The striker of a toy launcher is pushed back 12 mm by turning ramps, then springs forward and hits a dart. Datum: the drum's axis, level with a seated dart's tail; x forward, z up.

The dart's stem is 4.8 mm across at z 10; follow it for 4.5 mm. The ramps lie at radius 15.6 to 17.8 mm, and their floor, where the stroke ends, at x 13. They rise at about 35° and end in a sheer drop.

The housing guides the striker in a slot 4.3 mm wide, z 7.0 to 18.3, x -32 to -4.5. The slot has side walls only below z 8.0 and above z 17.4; between them it is open for the spring and the switch. At x -5 to -3.4 the striker passes through a wall; the opening there is 4.3 mm wide too, but from z 11 to 14 it reaches 6 mm to each side. From x -5 to 14 a groove of the same width reaches up to z 20.4. The spring, 8 mm outside, 0.55 mm wire, stands on a wall at x -35 at z 12.5 and gives 2.3 to 4.9 N. A switch blade at x -16, z 12.5, 4.5 mm to the left, must be pushed out 1 mm from 6 mm back until the drop. 60,000 a year.

It slides dry or greased on plastic several times a second, so it is acetal, a flat piece 4 mm thick that fits the slot with 0.3 mm of play.

The nose, 3.2 mm high, stands at x 4.5 when fired, so it follows the dart that far. Drawn back 6 mm it is clear of the dart's tail.

A finger above the nose reaches forward to the ramps. Its tip is round on the side that climbs and square on the side that drops, so that it lets go sharply. The slope pushes the finger sideways at its free end. A shoe on top, 5.5 mm long, runs in the housing's groove and takes that load.

Behind, two rails lengthen the guided part by 8.5 mm above and below the spring. Between them a tang 6.3 mm across centres the spring; it is a cross of 1.8 mm ribs, which avoids a thick lump. A small ramp on the left flank works the switch. The rear end of its crest lies at x -10, so it pushes the blade out the full 1 mm from 6 mm back; from x -9 it would do so only from 7 mm. The slope behind the crest stands at 49°, so that its foot stays ahead of the shoulder on which the spring pushes. The mould parts on the middle plane.

CAD program (CadQuery, mm):

```python
"""Striker, as fired. Here x starts 11.5 mm behind the seated dart's tail, so it is 11.5 more than the brief's x; z is the same. Its finger is round toward the ramp and square where it drops off; a shoe on top of the finger and two rails guide it, and a ribbed tang its spring."""

import math
import cadquery as cq

DRAFT = 1
LEAD_IN = 0.4
LEAF_L = 9
LEAF_KINK = 1.6
LEAF_PUSH = 1  # it closes after 0.5
BORE_RING = 10
DART_L = 58
DART_TIP_X = 69.5
RAMP_R = (15.6, 17.8)
RAMP_LOW_X = 24.5
STRIKER_TRAVEL = 12
STRIKER_T, STRIKER_X, STRIKER_Z, STRIKER_RAILS = 4, (-2, 10), (7.2, 18.1), 8.5  # fired
STRIKER_OVERRUN, STRIKER_SHOE = 4.5, (5.5, 20.2)  # it follows the soft dart this far; length and top of the shoe that guides its finger
STRIKER_PARK = 6  # the drum switch's blade is pushed out in full from this far back until the drop
STRIKER_SPRING, STRIKER_SPRING_Z = dict(wire=0.55, outer=8, active_coils=10, free_length=32), 12.5  # 2.3 to 4.9 N, 0.043 J stored; a dart takes 0.02 J and flies 2 to 3 m
TANG_RIB = 1.8

DRUM_SWITCH_AT = -13.5, STRIKER_SPRING["outer"] / 2 + LEAF_KINK + 0.45, STRIKER_SPRING_Z

(x0, x1), (z0, z1), half = STRIKER_X, STRIKER_Z, STRIKER_T / 2
nose, tang, tail, room = DART_TIP_X - DART_L + STRIKER_OVERRUN, STRIKER_SPRING_Z, x0 - STRIKER_RAILS, STRIKER_SPRING["outer"] / 2 + 0.2
finger = RAMP_R[0] - 0.2

striker = (
    cq.Workplane("XZ")
    .polyline([
        (tail, z0), (x1, z0), (x1, BORE_RING - 1.6), (nose, BORE_RING - 1.6), (nose, BORE_RING + 1.6), (x1, BORE_RING + 1.6),
        (x1, finger), (RAMP_LOW_X - half, finger), (RAMP_LOW_X - half, z1), (tail, z1),
        (tail, tang + room), (x0, tang + room), (x0, tang - room), (tail, tang - room),
    ])
    .close()
    .extrude(half, both=True)
)

# the tang: an upright rib and a drafted level one, trimmed to a pin with a chamfered end
front = cq.Workplane("YZ", origin=(tail, 0, tang))
rib = TANG_RIB / 2
rib_tip = rib - room * math.tan(math.radians(DRAFT))
ribs = (
    front.polyline([(-room, -rib_tip), (0, -rib), (room, -rib_tip), (room, rib_tip), (0, rib), (-room, rib_tip)])
    .close()
    .extrude(STRIKER_RAILS)
    .union(front.rect(TANG_RIB, 2 * room).extrude(STRIKER_RAILS))
)
pin = (
    front.circle(STRIKER_SPRING["outer"] / 2 - STRIKER_SPRING["wire"] - 0.3)
    .extrude(STRIKER_RAILS)
    .faces("<X")
    .chamfer(0.75 * LEAD_IN)
)
striker = striker.union(pin.intersect(ribs))

# the finger's end, round on one side and square on the other
striker = striker.union(
    cq.Workplane("XY", origin=(0, 0, finger))
    .moveTo(RAMP_LOW_X - half, -half)
    .lineTo(RAMP_LOW_X, -half)
    .lineTo(RAMP_LOW_X, 0)
    .tangentArcPoint((-half, half))
    .close()
    .extrude(z1 - finger)
)

# the shoe
striker = striker.union(
    cq.Workplane("XY", origin=(RAMP_LOW_X - STRIKER_SHOE[0] / 2, 0, z1))
    .rect(STRIKER_SHOE[0], STRIKER_T)
    .extrude(STRIKER_SHOE[1] - z1)
)

kink, top = DRUM_SWITCH_AT[0] + LEAF_L, DRUM_SWITCH_AT[1] - LEAF_KINK + LEAF_PUSH
closes, ends = kink + STRIKER_PARK, kink + STRIKER_TRAVEL + 0.8
striker = striker.union(
    cq.Workplane("XY", origin=(0, 0, tang))
    .polyline([(closes - 3.4, half - 0.5), (ends + 1, half - 0.5), (ends, top), (closes, top)])
    .close()
    .extrude(1, both=True)
)  # the cam for the drum switch; its foot stays ahead of the spring's shoulder

result = striker
```
